A switchboard's earth and neutral bars run just above the floor, and a low door at the front gives access to them.

- Opening in the front, from the section's left side and the floor: the next door begins at x = 600 mm and the unit above at z = 182 mm. Keep a seam of 4 mm to both. The left edge is at x = 10 mm, and the lowest 60 mm stay clear as a plinth.
- The door's face lies 22 mm in front of the frame. It must not touch the frame when shut.
- One hinge on the left. Its pin is 7 mm in from the door's left edge and 7 mm behind its face. The knuckle to be welded on is 10 mm across and 35 mm long.
- One quarter-turn lock at x = 552 mm, z = 118 mm: M22 body with four flats, opposite ones 20 mm apart.
- IP30, indoor, painted.
- 400 a year.

With a single hinge, the door has to be light and stiff against twist. A pan of 2 mm DC01 with flanges on all four sides gives both: 586 × 113 mm and about 1.4 kg.

The flanges are 20 mm deep. Their edges end 2 mm in front of the frame, so the shut door doesn't touch it and the gap stays under the 2.5 mm probe of IP30. On the way, though, a square outer edge on the left flange would swing round the pin on a radius of 14.8 mm, and the frame is only 15 mm from the pin. Paint and folding tolerance would use up the 0.2 mm between them, and the door could rub. The flange's outer edge therefore has a chamfer of 1 × 1 mm, made before painting: it clears the frame by 0.7 mm, and the gap stays at 2 mm.

The side flanges lap over the ends of the upper and lower ones, which closes the corners from 5 mm behind the face. In front of that, the bends leave a notch 4 mm square at each corner. Left open, it would let the 2.5 mm probe through at a slant, and the door would miss IP30. The four notches are therefore welded shut and ground flush before painting.

The 2 mm sheet also suits the hinge. With the pin 7 mm from both outer faces, 5 mm remains to the inner ones. That is the knuckle's radius, so it lies in the corner against both walls and is welded there.

The lock's hole is 22.5 mm across with flats 20.2 mm apart, so the body cannot turn with the key. Everything is cut flat by laser, folded, welded, ground and powder-coated.

The part in FreeCAD (millimetres):

```python
"""Bottom door, drawn lying on its back.

x runs from the section's left side and y is the height above the floor, the brief's z. The door's face is z = 0, and its flanges hang toward -z.
"""

import FreeCAD as App
import Part
from FreeCAD import Vector
import math

Z = Vector(0, 0, 1)
SHEET = 2
DOOR_DEPTH = 20
HINGE_CHAMFER = 1
SEAM = 4
DOOR_EDGE, COLUMN_SEAM = 10, 598
UNIT_W = COLUMN_SEAM - SEAM / 2 - DOOR_EDGE
DOOR_FOOT = 63
UNITS_Z = 180
LOCK_X = 552
BOTTOM_LOCKS = (118,)
LOCK_D = 22
LOCK_FLATS = 20


def block(x0, y0, z0, x1, y1, z1):
    """A box between two corners."""
    return Part.makeBox(x1 - x0, y1 - y0, z1 - z0, Vector(x0, y0, z0))


def about(x, y, width, height):
    """The corners of a rectangle with its middle at x, y."""
    return x - width / 2, y - height / 2, x + width / 2, y + height / 2


def flange(start, end, height, t, outer):
    """A square bend of that outer radius with its leg, on the edge from start to end of a flat that lies to its left."""
    run = end - start
    out = run.cross(Z)
    out.normalize()

    def at(u, v):
        """The point u outwards from the edge and v below it."""
        return start + out * u - Z * v

    def bend(radius):
        """A quarter circle from the flat to the leg."""
        s = radius * math.sqrt(0.5)
        return Part.Arc(at(0, outer - radius), at(s, outer - s), at(radius, outer)).toShape()

    inner = outer - t
    leg = Part.makePolygon([at(outer, outer), at(outer, height), at(inner, height), at(inner, outer)])
    root = Part.makeLine(at(0, t), at(0, 0))
    section = Part.Wire([bend(outer)] + leg.Edges + [bend(inner), root])
    return Part.Face(section).extrude(run)


def pan(x0, y0, x1, y1, t, left=0, right=0, low=0, high=0, radius=None):
    """A sheet of these outside sizes, with a flange of the given height on each named edge; the inside radius is t unless given."""
    outer = (radius or t) + t
    x0, y0, x1, y1 = x0 + outer * bool(left), y0 + outer * bool(low), x1 - outer * bool(right), y1 - outer * bool(high)
    sheet = block(x0, y0, -t, x1, y1, 0)
    corners = [Vector(x0, y0, 0), Vector(x1, y0, 0), Vector(x1, y1, 0), Vector(x0, y1, 0), Vector(x0, y0, 0)]
    flanges = []
    for start, end, height in zip(corners, corners[1:], (low, right, high, left)):
        if height:
            flanges.append(flange(start, end, height, t, outer))
    return sheet.multiFuse(flanges).removeSplitter() if flanges else sheet


def corner_welds(x0, y0, x1, y1):
    """They fill the notches between a pan's bends as far as the laps, and are ground flush with the bends."""
    bend, depth = 2 * SHEET, 2.5 * SHEET
    body = block(x0, y0, -depth, x1, y1, 0)
    body = body.makeFillet(bend, [edge for edge in body.Edges if edge.BoundBox.ZMin > -SHEET])
    return [body.common(block(x, y, -depth, x + bend, y + bend, depth)) for x in (x0, x1 - bend) for y in (y0, y1 - bend)]


def closed_pan(x0, y0, x1, y1, depth):
    """A pan whose side flanges lap over the ends of the other two, with its corners welded shut."""
    laps = []
    for x in (x0, x1 - SHEET):
        laps.append(block(x, y0, -depth, x + SHEET, y1, -2.5 * SHEET))
    for y in (y0, y1 - SHEET):
        laps.append(block(x0 + SHEET + 0.4, y, -depth, x1 - SHEET - 0.4, y + SHEET, -2.5 * SHEET))
    leaf = pan(x0, y0, x1, y1, SHEET, depth, depth, depth, depth).multiFuse(laps).removeSplitter()
    return leaf.multiFuse(corner_welds(x0, y0, x1, y1))


def door_leaf(x0, x1, z0, z1, locks):
    """The pan between two seams, with a flatted hole for each lock and a chamfer where the left flange swings past the frame."""
    leaf = closed_pan(x0, z0 + SEAM / 2, x1, z1 - SEAM / 2, DOOR_DEPTH)
    edge = Vector(x0, z0 + SEAM / 2, -DOOR_DEPTH)
    corner = Part.makePolygon([edge, edge + Z * HINGE_CHAMFER, edge + Vector(HINGE_CHAMFER, 0, 0), edge])
    leaf = leaf.cut(Part.Face(corner).extrude(Vector(0, z1 - z0 - SEAM, 0)))
    for x, y in locks:
        hole = Part.makeCylinder(LOCK_D / 2 + 0.25, SHEET, Vector(x, y, -SHEET))
        left, low, right, high = about(x, y, LOCK_FLATS + 0.2, LOCK_FLATS + 0.2)
        leaf = leaf.cut(hole.common(block(left, low, -SHEET, right, high, 0)))
    return leaf


result = door_leaf(DOOR_EDGE, DOOR_EDGE + UNIT_W, DOOR_FOOT, UNITS_Z, [(LOCK_X, z) for z in BOTTOM_LOCKS])
Part.show(result)
```
